The robot's 16 kg battery slides in from the tail and needs a floor to run on and something to stop against.

Datum: the middle of four chassis pads, at their top; y toward the tail. The pads have M5 threads at x ±110, y ±50 mm. The battery is 280 mm wide, 156 mm long and centred on the pads, and its underside must lie no more than 5 mm above them. Two grooves in it, 17 mm wide and 11 mm high, run lengthwise at x ±110. On its way in it passes over the chassis' rim at the tail, whose top is 3 mm above the pads. Ahead, the lift's drive leaves room up to y -89 mm. Other parts hold the battery down and shut it in behind.

A hard bump can push the battery forward with its own weight, 157 N. Indoors, 5 to 40 °C. Yearly number: 2,000.

An L of sheet steel does both jobs: the long leg carries the battery and the short one stops it. It is laser cut from 4 mm S235 and folded once, then zinc plated.

The thickness follows from the span. Between pads 220 mm apart, the battery's 157 N sags the floor by about 0.1 mm. At 2 mm it would be eight times as much. 4 mm also stays under the 5 mm limit, and carries the battery 1 mm clear of the rim at the tail; a floor of 3 mm or less would not clear it.

The lip's inner face stands at y -78.5, half a millimetre ahead of the battery's place. The lip ends 24 mm above the pads, enough to catch the case, and its outside at -82.5 stays clear of the lift's drive.

The tail end has no lip, so the battery slides freely. Four 5.5 mm holes match the pads, and the screw heads lie in line with the battery's grooves.

CAD program (FreeCAD, mm):

```python
"""Battery tray, drawn where it stands in the robot: the middle of the pads, at their top, is at (0, 407, 70)."""

import math

import FreeCAD as App
import Part
from FreeCAD import Vector

BATTERY_Y, BATTERY_SIZE, BATTERY_TRAY_T, BATTERY_PADS = 407, (280, 156, 150), 4, (110, 50)
BATTERY_SEAT = 70
CLEARANCE = {3: 3.4, 4: 4.5, 5: 5.5, 6: 6.6, 8: 9, 10: 11}


def four(x, y, about=(0, 0)):
    return [(about[0] + a * x, about[1] + b * y) for a, b in ((1, 1), (-1, 1), (-1, -1), (1, -1))]


BATTERY_FEET = four(*BATTERY_PADS, (0, BATTERY_Y))
BATTERY_Z = BATTERY_SEAT + BATTERY_TRAY_T
BATTERY_FRONT = BATTERY_Y - (BATTERY_SIZE[1] / 2 + 0.5)      # the lip's inner face, where the battery's room begins
BATTERY_LIP = 24
TRAY_END = 470


def angle_plate(inside, foot, top, end, half):
    """A wall on a foot that runs along y to its end; inside is the wall's face on that side."""
    t = BATTERY_TRAY_T
    # the bend's outer and inner radii, 2 * t and t, share one centre
    y, z = inside + t, foot + 2 * t
    d = math.sqrt(0.5)

    def point(py, pz):
        return Vector(-half, py, pz)

    outer_top, outer_foot = point(inside - t, z), point(y, foot)
    inner_foot, inner_top = point(y, foot + t), point(inside, z)
    wall_out, wall_in = point(inside - t, top), point(inside, top)
    end_low, end_high = point(end, foot), point(end, foot + t)
    section = Part.Wire([
        Part.makeLine(wall_out, outer_top),
        Part.Arc(outer_top, point(y - 2 * t * d, z - 2 * t * d), outer_foot).toShape(),
        Part.makeLine(outer_foot, end_low),
        Part.makeLine(end_low, end_high),
        Part.makeLine(end_high, inner_foot),
        Part.Arc(inner_foot, point(y - t * d, z - t * d), inner_top).toShape(),
        Part.makeLine(inner_top, wall_in),
        Part.makeLine(wall_in, wall_out),
    ])
    return Part.Face(section).extrude(Vector(2 * half, 0, 0))


tray = angle_plate(BATTERY_FRONT, BATTERY_SEAT, BATTERY_SEAT + BATTERY_LIP, TRAY_END, BATTERY_SIZE[0] / 2)
holes = [Part.makeCylinder(CLEARANCE[5] / 2, BATTERY_Z + 1, Vector(x, y, 0)) for x, y in BATTERY_FEET]

result = tray.cut(holes)
Part.show(result)
```
